This part is one side of an underwater vehicle's frame; port and starboard are the same, so we need two a year. It carries thrusters, stands on the pool floor and takes the tether's pull.

Datum: mid-length at floor level, x forward, z up.
- Deck top at z = 76. Its edge angle lies behind the plate from z = 48 to 73, with 4 mm fixings at x = ±171.5 and ±81, z = 59, and 5 mm holes for later tools at x = 0, ±25.4, ±50.8 and ±127, z = 65. Cleats: x = ±41.3, z = 91.
- Corner thruster brackets, 25 mm wide: M4 at x = ±177.8, z = 123 and 161.
- Upright thruster's mount: M4 at x = ±41.3, z = 119.
- The housing between the plates rises to z = 248 and needs protection.
- Tether cord in a 5 mm bush at x = -177.8, z = 199: 110 N aft and 45 N inward.
- A snap hook round the top edge pulls 68 N outward at mid-length.

Thrust is 22 N a thruster. Water must flow through freely.

Thrust is small here; cord and hook decide the section. I use 3 mm aluminium 6061-T6, laser cut as one flat piece and painted.

The plate is 381 x 254 mm, 6 mm higher than the housing. Large windows leave a frame of bars: 25.4 mm for the corner posts and top rail, and 19 mm for the middle posts and the skid. All corners have a 4 mm radius.

The rear post is weakest at the 5 mm hole just above the deck, 114 mm below the cord. As a free cantilever it bends inward at 45 x 114/30.6 = 168 MPa. The aft pull adds 39, which makes 207 against a yield of 240. The hook bends each middle post to 34 x 138/22.4 = 210 MPa at the cleat's hole.

Spare 5 mm holes along rails and skid cost nothing on the laser and take later tools. A second pair of M4 holes, 25.4 mm higher, lets the upright thruster be raised. Every hole goes straight through, so one drawing serves both sides.

The model, in build123d:

```python
"""Side plate. Drawn flat, with y as the height."""

from build123d import *

FRAME_L = 381
FRAME_H = 254
PLATE_T = 3
BAR = 25.4  # width of the top rail and the corner posts, and pitch of the spare holes
POST_W = 19  # width of the middle posts, the skid and its struts
POST_X = 41.3
WINDOW_R = 4
DECK_Z = 76
ANGLE_LEG = 25
CORNER_X = (FRAME_L - BAR) / 2
RAIL_Z = DECK_Z - PLATE_T - ANGLE_LEG  # underside of the lower rail
M4_CLEAR = 4.5
SPARE_HOLE = 5
RAIL_HOLES_X, RAIL_HOLES_Z = [k * BAR for k in (-5, -2, -1, 0, 1, 2, 5)], 65
TOP_HOLES_X, TOP_HOLES_Z = [k * BAR for k in (-4.5, -3.5, 3.5, 4.5)], 238
RIVET_HOLE = 4.1
RIVETS_X = (-171.5, -81, 81, 171.5)
RIVET_Z = 59
CLEAT_RIVET_Z = 91
CORNER_Z, CORNER_PITCH = 142, 38  # corner thrusters' height, and pitch of the corner posts' holes
LIFT_Z = 119  # vertical thrusters' height
CUT = Mode.SUBTRACT
SIDES = (1, -1)  # fore, aft


def span(middle, width):
    return middle - width / 2, middle + width / 2


SIDE_BOLTS = [(s * CORNER_X, z) for s in SIDES for z in span(CORNER_Z, CORNER_PITCH)] + [(s * POST_X, LIFT_Z + k * BAR) for s in SIDES for k in (0, 1)]
SIDE_SPARES = ([(s * CORNER_X, z) for s in SIDES for z in span(CORNER_Z, 3 * CORNER_PITCH)] + [(x, RAIL_HOLES_Z) for x in RAIL_HOLES_X]
               + [(x, TOP_HOLES_Z) for x in TOP_HOLES_X] + [(-k * BAR, POST_W / 2) for k in range(8)])
SIDE_RIVETS = [(x, RIVET_Z) for x in RIVETS_X] + [(s * POST_X, CLEAT_RIVET_Z) for s in SIDES]

end, post = FRAME_L / 2 - BAR, span(POST_X, POST_W)
windows = [(xs, (DECK_Z, FRAME_H - BAR)) for xs in ((post[1], end), (-post[0], post[0]), (-end, -post[1]))]
windows += [((POST_W - FRAME_L / 2, -POST_W / 2), (POST_W, RAIL_Z)), ((POST_W / 2, end), (-BAR, RAIL_Z))]  # over the skid; behind the front leg
with BuildPart() as plate:
    with BuildSketch() as outline:
        Rectangle(FRAME_L, FRAME_H, align=(Align.CENTER, Align.MIN))
        for (x0, x1), (z0, z1) in windows:
            with Locations(((x0 + x1) / 2, (z0 + z1) / 2)):
                Rectangle(x1 - x0, z1 - z0, mode=CUT)
        fillet(outline.vertices(), WINDOW_R)
    extrude(amount=PLATE_T)
    for d, spots in ((M4_CLEAR, SIDE_BOLTS), (SPARE_HOLE, SIDE_SPARES), (RIVET_HOLE, SIDE_RIVETS)):
        with Locations(*spots):
            Hole(d / 2)

result = plate.part
```
